- Purpose: guides a hoisted beam along an upright steel rail and takes the push when the vehicle brakes.
- Datum: inner face of a removable 25 mm holder plate, which has a Ø40 hole for the pad.
- On that face lies a peelable shim, 4 mm thick, bore 41, outside 80 mm.
- In front of the shim the pad passes through a Ø83 hole in a 30 mm cheek that lies against the holder. It must stand 20 mm proud of the cheek.
- The rail runs past with 3 mm of play each side. Its flat begins 16 mm to one side of the pad's axis at worst.
- Load: up to 50 kN square to the rail during a full stop; sliding.
- Outdoors, seldom greased; 640 a year.

It is a wear part that has to slide on steel with little grease, so I turn it from PA6 bar. A round pad needs no setting by angle.

From the holder's face it reaches 30 mm through the cheek and 20 mm beyond, so 50 mm, of which the shim takes 4. The 80 mm body clears its hole by 1.5 mm all round, and the cheek backs it up against drag. With the rail's rounded corner taken off, about 3,300 mm² bears: 50,000 / 3,300 = 15 MPa, for the few seconds of a full stop.

A 40.08 mm spigot is driven into the 40 mm hole. It enters the holder by 8 mm, more than the 6 mm of total play, so even a loosened pad can't leave its hole while the rail is in front and the pads are new. Wear on this pad and on the one across the rail eats into the 2 mm left over, so both must be changed once the total play reaches 7 mm. A 3 mm chamfer on the running face helps it over steps in the rail.

The part in build123d (millimetres):

```python
"""Shoe pad."""

import functools
from build123d import *

NYLON = "PA6"


def outline(points):
    """A sketch through corners (x, y) or (x, y, radius)."""
    with BuildSketch() as sketch:
        Polygon(*[p[:2] for p in points], align=None)
        for x, y, r in (p for p in points if len(p) > 2 and p[2]):
            fillet(sketch.vertices().sort_by_distance((x, y, 0))[0], r)
    return sketch.sketch


def turned(profile, holes=None):
    """A solid about Z from corners (diameter, z) or (diameter, z, radius). holes: {diameter: centres}, right through."""
    with BuildPart() as part:
        revolve(Plane.XZ * outline([(p[0] / 2, *p[1:]) for p in profile]), Axis.Z)
        for d, centres in (holes or {}).items():
            with BuildSketch():
                with Locations(*centres):
                    Circle(d / 2)
            extrude(amount=max(abs(p[1]) for p in profile), both=True, mode=Mode.SUBTRACT)
    return part.part


PIECES = {}


def listed(name, entry):
    PIECES[name] = entry
    return functools.cache


def made(name, material, finish, **more):
    return listed(name, {"folder": name.lower().replace(" ", "_"), "material": material, "finish": finish, **more})


PAD_H = 20
PAD_SPIGOT = 40
SHIM = 4
SHOE_T = 30
GUIDE_PAD_D = 80


def pad(d, h=PAD_H, spigot=8):
    """A wear pad. Its spigot is driven into its plate, and is longer than the play in front of it, so that what runs on it keeps it there."""
    return [(0, -h), (d - 6, -h), (d, 3 - h), (d, -SHIM), (PAD_SPIGOT + 0.08, -SHIM), (PAD_SPIGOT + 0.08, spigot - 2), (PAD_SPIGOT - 2, spigot), (0, spigot)]


LONG_PAD = pad(GUIDE_PAD_D, PAD_H + SHOE_T)


@made("Shoe pad", NYLON, "black plastic")
def make_shoe_pad():
    return turned(LONG_PAD)


result = make_shoe_pad()
```
